Two rubber bumpers cushion the end of a lifting arm's swing, one for each direction, and this piece carries them back to back under the arm's turning steel flange. Each bumper has an M10 stud 12 mm long. Their common axis is tangential, at radius 100 mm from the swivel's axis and 43 mm below the flange. Either bumper can be hit with 7 kN along that axis. A fixed disc lies 68 mm below the flange, a fixed cap and, right under the flange, the head of the swivel's spindle both reach out to radius 77.5 mm, and a brake caliper that turns with the flange begins at radius 129 mm. The yearly need is 40.

One tapped hole serves both studs if the plate is thick enough: 2 x 12 mm of stud goes into 25 mm, with 1 mm between the ends. The same thickness takes the blow. At the flange the bending is 7 kN x 43 mm = 301 N m, and a foot 42 mm wide and 25 mm thick sees 301 000/4375 = 69 MPa, which is easy for S355.

The width of 42 mm spans radii 79 to 121, which leaves 1.5 mm to the cap and the spindle's head, and 8 mm to the caliper. It also backs the full face of a 40 mm bumper. The plate hangs 63 mm down, 5 mm clear of the disc, with its lower corners rounded to 10 mm.

It is laser cut, drilled and tapped M10 right through, and welded to the flange along its upper edge, on the two broad faces only. The inner end stays bare: a bead there would fill the 1.5 mm to the spindle's head and keep the flange from seating on it.

The model, in OpenSCAD:

```openscad
// Bumper lug.

$fn = 96;

bumper_lug_size = [42, 63, 25];
bumper_drop = 43;
corner_radius = 10;
hole_diameter = 10;
eps = 0.01;

// Its upper edge, which is welded, lies on y = 0; the lower corners are rounded.
module hanging_plate(size, radius) {
    width = size[0];
    height = size[1];
    linear_extrude(size[2])
        hull() {
            translate([-width / 2, -radius])
                square([width, radius]);
            for (x = [-1, 1])
                translate([x * (width / 2 - radius), radius - height])
                    circle(radius);
        }
}

difference() {
    hanging_plate(bumper_lug_size, corner_radius);
    translate([0, -bumper_drop, -eps])
        cylinder(d = hole_diameter, h = bumper_lug_size[2] + 2 * eps);
}
```
